Four 125 A terminals of a transformer need an insulating carrier that spaces them across the wiring compartment and holds them while resin cures behind. All fixings lie on one level line; positions are from its middle. Rails with M6 threads are at ±306. Terminals lie on the front at −163, 27, 122 and 217, each with a nut behind it, 12.7 across and 5.5 high, which must not be clamped against anything. Insulators behind take M10 bolts at −203, −13, 82 and 177. The side walls are 656 apart, and another board starts 25 above the line. Rails and terminals scatter by about 1 mm; terminals reach 90 °C. One per unit, 300 a year.

GPO-3 glass-polyester stands 90 °C, resists tracking and is stiff enough as a plain strip. It is drilled and routed; a laser would char the edge, and a charred edge tracks.

The board is 6 thick, so the 5.5 nuts sink into it and touch nothing behind. Their holes are 16 across, which leaves 1.6 round each nut. The terminals' joints are thus metal to metal, and no plastic that creeps lies in the current's path.

M6 bolts pass through holes of 8 mm and M10 bolts through holes of 12 mm, which takes up the scatter of welded rails and brazed terminals. A height of 36 leaves 10 of laminate above and below the largest holes and 7 to the next board. The length of 632 leaves 12 to each wall, so the board can be moved into place between them.

CAD program (CadQuery, mm):

```python
"""Secondary board."""

import cadquery as cq

SHEET = 2
BEND_R = 2
BEND = SHEET + BEND_R
LEG_W = 85
WINDOW_W = 105
LEG_PITCH = LEG_W + WINDOW_W
LEAD_ASIDE = 27
BOARD_T = 6
BOARD_L = 632
SECONDARY_BOARD_Z = (217, 253)
RAIL_BOLT_Y = 306
RAIL_BOLT_ZS = (235, 303, 387, 455)
RAIL_HOLE = 8
INSULATOR_HOLE = 12
NUT_HOLE = {6: 14, 8: 16}
EAR_ASIDE = 40
NEUTRAL_Y = LEG_PITCH / 2 + LEAD_ASIDE
JUMPER_BELOW = 24
SECONDARY_LUG_Z, PRIMARY_LUG_Z = sum(SECONDARY_BOARD_Z) / 2, 469
SIDES = (-1, 1)
PHASE_YS = (-LEG_PITCH, 0, LEG_PITCH)
FINISH_YS = [y + LEAD_ASIDE for y in PHASE_YS]
H_BOLTS = [(y, PRIMARY_LUG_Z) for y in PHASE_YS]  # H3, H2, H1
JUMPER_BOLTS = [(y, z - JUMPER_BELOW) for y, z in H_BOLTS]
X_BOLTS = [(y, SECONDARY_LUG_Z) for y in (NEUTRAL_Y, *FINISH_YS)]  # X0, X3, X2, X1
INSULATORS = [(y - EAR_ASIDE, z) for y, z in X_BOLTS] + [(y + EAR_ASIDE, z) for y, z in JUMPER_BOLTS]
span = SECONDARY_BOARD_Z

middle = sum(span) / 2
rail_holes = [(side * RAIL_BOLT_Y, z - middle) for side in SIDES for z in RAIL_BOLT_ZS if span[0] < z < span[1]]
insulator_holes = [(y, z - middle) for y, z in INSULATORS if span[0] < z < span[1]]
nut_holes = [(y, z - middle) for y, z in X_BOLTS]

result = (
    cq.Workplane("XY")
    .box(BOARD_L, span[1] - span[0], BOARD_T, centered=(True, True, False))
    .edges("|Z")
    .fillet(BEND)
    .faces(">Z")
    .workplane(origin=(0, 0, BOARD_T))
    .tag("top")
    .pushPoints(rail_holes)
    .hole(RAIL_HOLE)
    .workplaneFromTagged("top")
    .pushPoints(insulator_holes)
    .hole(INSULATOR_HOLE)
    .workplaneFromTagged("top")
    .pushPoints(nut_holes)
    .hole(NUT_HOLE[8])
)
```
